The 25.4 mm shaft of 42CrMo4 steel that works all the contacts of a four-pole circuit breaker must not wander sideways, or the links on its welded cranks would run out of line. Two bearings, each 18 mm wide, stand 126 mm to the left and right of the breaker's centre, and one of these pieces turns with the shaft beside the inner face of each, leaving 0.4 mm of play. The face it rubs on is a half-round steel cap with a 25.6 mm bore and an outer radius of 24 mm; shaft and cranks weigh about 5 kg and turn through 46° at each operation, and 2,000 pieces are needed a year.

Only a shoulder on the shaft is needed, and the side load is small: about 5 × 9.81 = 49 N even if the breaker is stood on its side. Turning the shoulder from the solid would mean a much thicker bar over the whole shaft, so a separate ring is welded on.

It is laser-cut from 4.76 mm S355, which welds readily, and goes on in the same operation as the cranks. The shaft's 42CrMo4 does not weld so readily: beside a cold weld it turns hard and can crack, so the shaft must be preheated to about 250 °C and cooled slowly. The 25.5 mm bore slides over the 25.4 mm shaft but does not keep the ring square to it: over a length of 4.76 mm, the 0.1 mm of clearance lets it tilt by 1.1°, which is 0.8 mm across its face and twice the play. The welding jig must therefore hold the ring square.

The outside is 40 mm across. That gives a rubbing face 7.2 mm wide against the bearing cap and stays within the cap's 24 mm radius. The ring is welded on its other face only, since a bead on this one would foul the cap. A plain disc has no direction, so the same piece fits left and right. It is zinc-plated with the shaft after welding.

CAD program (CadQuery, mm):

```python
"""Shaft collar."""

import cadquery as cq

LINK_T = 4.76
SHAFT_D = 25.4
HUB_R = 20

result = (
    cq.Workplane("YZ")
    .circle(HUB_R)
    .circle((SHAFT_D + 0.1) / 2)
    .extrude(LINK_T)
)
```
